A hand-cranked screw moves a circuit breaker in and out of its cradle. This part holds the screw's rear end against thrust in both directions.

Heights are above the steel base on which it stands.
- Screw axis: 19 mm up, at right angles to the part. The screw turns in a bush of 12 mm outside diameter, with an 18 mm flange in front. The screw's shoulder bears on that flange, and a washer and nut bear on the back; the screw is cut to suit the part.
- Thrust: up to 3.5 kN rearward and rather less forward, at hand speed.
- Two steel bearers, 4 mm thick with 27 mm between them, meet the back, symmetrical to the screw and up to 34 mm high. They bring back most of the thrust from the shaft that the screw drives.
- Links move past at both sides, 44.6 mm apart. Another part passes 53 mm up.
- Indoors, greased.
- 20,000 a year.

Thrust enters at the bush and leaves through the two bearers, so the part works as a short beam between them. A flat plate welded to base and bearers closes that loop of force, and leaves the base's own weld only the remainder.

Counted as a simple beam, 3.5 kN in the middle of a 31 mm span gives 27 N·m. The plate is 37 mm high, of which the 12 mm hole leaves 25. At 6 mm thickness that is 150 mm³ and 180 MPa, below the 235 MPa yield of S235. A 5 mm plate would reach 260 MPa.

It is 35 mm wide, just enough to cover both bearers' ends, and clears the moving links by 4.8 mm at each side. The top stands 3 mm above the bearers, which leaves room for a weld.

The plate is blanked from mild steel because it must weld well. The hole is reamed for the pressed bush, and zinc protects the surface.

CAD program (build123d, mm):

```python
"""Thrust plate. Heights (y) count from the underside of the 3 mm base, so the plate's foot lies at 3."""

import math
from build123d import *

CUT = Mode.SUBTRACT
O = (0, 0)


def rel(point, origin):
    return point[0] - origin[0], point[1] - origin[1]


BASE_T = 3
DRIVE_Z = 22
CROSS_SHAFT = (235, 33)
THRUST_T = 6
THRUST_HALF = 17.5


def face_of(edges):
    face = Face(Wire(edges))
    return Sketch([face if face.normal_at().Z > 0 else -face])


def outline(*corners):
    """A closed outline through corners (u, v) or (u, v, radius)."""
    ends = []
    for k, corner in enumerate(corners):
        before, here, after = (Vector(*corners[(k + i) % len(corners)][:2]) for i in (-1, 0, 1))
        if len(corner) < 3 or not corner[2]:
            ends.append((here, None, here))
            continue
        a, b = (before - here).normalized(), (after - here).normalized()
        half = math.radians(a.get_angle(b)) / 2
        run = corner[2] / math.tan(half)
        ends.append((here + a * run, here + (a + b).normalized() * corner[2] * (1 / math.sin(half) - 1), here + b * run))
    edges = []
    for (start, middle, end), (following, _, _) in zip(ends, ends[1:] + ends[:1]):
        if middle is not None:
            edges.append(Edge.make_three_point_arc(start, middle, end))
        if (following - end).length > 1e-6:
            edges.append(Edge.make_line(end, following))
    return face_of(edges)


def symmetric(*right_half):
    """An outline from its right half, listed from the bottom up."""
    return outline(*right_half, *[(-c[0], *c[1:]) for c in reversed(right_half) if c[0]])


def discs(diameter, *centres):
    return Sketch([Face(Wire.make_circle(diameter / 2, Plane((*c[:2], 0)))) for c in centres])


def holes(diameter, *centres):
    add(discs(diameter, *centres), mode=CUT)


def flat_piece(thickness, section, *bores, origin=O):
    """A blanked piece with bores (diameter, centre, ...), drawn in place and referred to its pivot."""
    with BuildPart() as piece:
        with BuildSketch():
            with Locations(rel(O, origin)):
                add(section)
                for diameter, *centres in bores:
                    holes(diameter, *centres)
        extrude(amount=thickness)
    return piece.part


result = flat_piece(THRUST_T, symmetric((THRUST_HALF, BASE_T), (THRUST_HALF, CROSS_SHAFT[1] + 7, 3)), (12, (0, DRIVE_Z)))
```
